A machine guard is screwed down on a welded steel base, and we need the threaded anchor for each of its M6 screws.

The anchor is welded into the top wall of a square tube; the wall is 3 mm thick. A 2 mm deck plate lies on the tube, with a clear hole of 28 mm round each anchor. The guard's aluminium sill sits on the deck. Its underside has an open slot 10.2 mm wide, and the screw comes down through the middle of that slot and reaches 13.5 mm below the sill.

Welding pulls the base about: an anchor may end up 4 mm from its screw in any direction. Tightening an M6 screw puts about 9 kN on the thread, and this must not bend the tube wall. There are 15 on each machine and 60 machines a year, so 900.

The difficulty is the 4 mm of stray. A thread made beforehand would miss its screw, so the boss is welded in solid, then drilled through the sill itself and tapped M6.

That sets the diameter, 25 mm. With the hole 4 mm off centre, the boss still leaves 12.5 - 4 - 3 = 5.5 mm of metal beside the thread. It also needs 4 mm all round in the deck, and the 28 mm hole would leave only 1.5 mm. So the deck's designer is asked to open that hole to 25 + 4 + 4 = 33 mm, and the tube's designer to cut the hole in the wall for a 25 mm boss.

The length is 14 mm, which takes the whole 13.5 mm of screw. The top stands level with the deck, 2 mm above the tube, so the sill's lips bear on the boss. The 9 kN then closes between sill and boss and does not pull on the tube wall.

At the full 4 mm across the slot, a 20 mm boss would fail in this. One lip would have only 10 - 4 - 5.1 = 0.9 mm of boss under it, about 5 mm². Half of the 9 kN would press there with 900 N/mm², and the aluminium yields at about 170. The sill would then tip onto the deck, and the screw would pull on the tube wall. The 25 mm boss puts 12.5 - 4 - 5.1 = 3.4 mm under the lip, about 40 mm², and the pressure is about 110 N/mm².

It is a plain slice of bright round S235 bar, sawn to length. The bar is already to size and the steel welds readily.

CAD program (CadQuery, mm):

```python
"""Sill boss, as finished on the welded base; z = 0 is its lower end, inside the tube.

It is sawn and welded in solid. The M6 hole is made only after that, where the screw falls; here it is drawn on centre, at the thread's full 6 mm.
"""

import cadquery as cq

BOSS_D = 25  # keeps 3.4 under the sill's lip when the hole is 4 off centre
BOSS_L = 14
SILL_BOSS_HOLE_D = 6

result = (
    cq.Workplane("XY")
    .circle(BOSS_D / 2)
    .circle(SILL_BOSS_HOLE_D / 2)
    .extrude(BOSS_L)
)
```
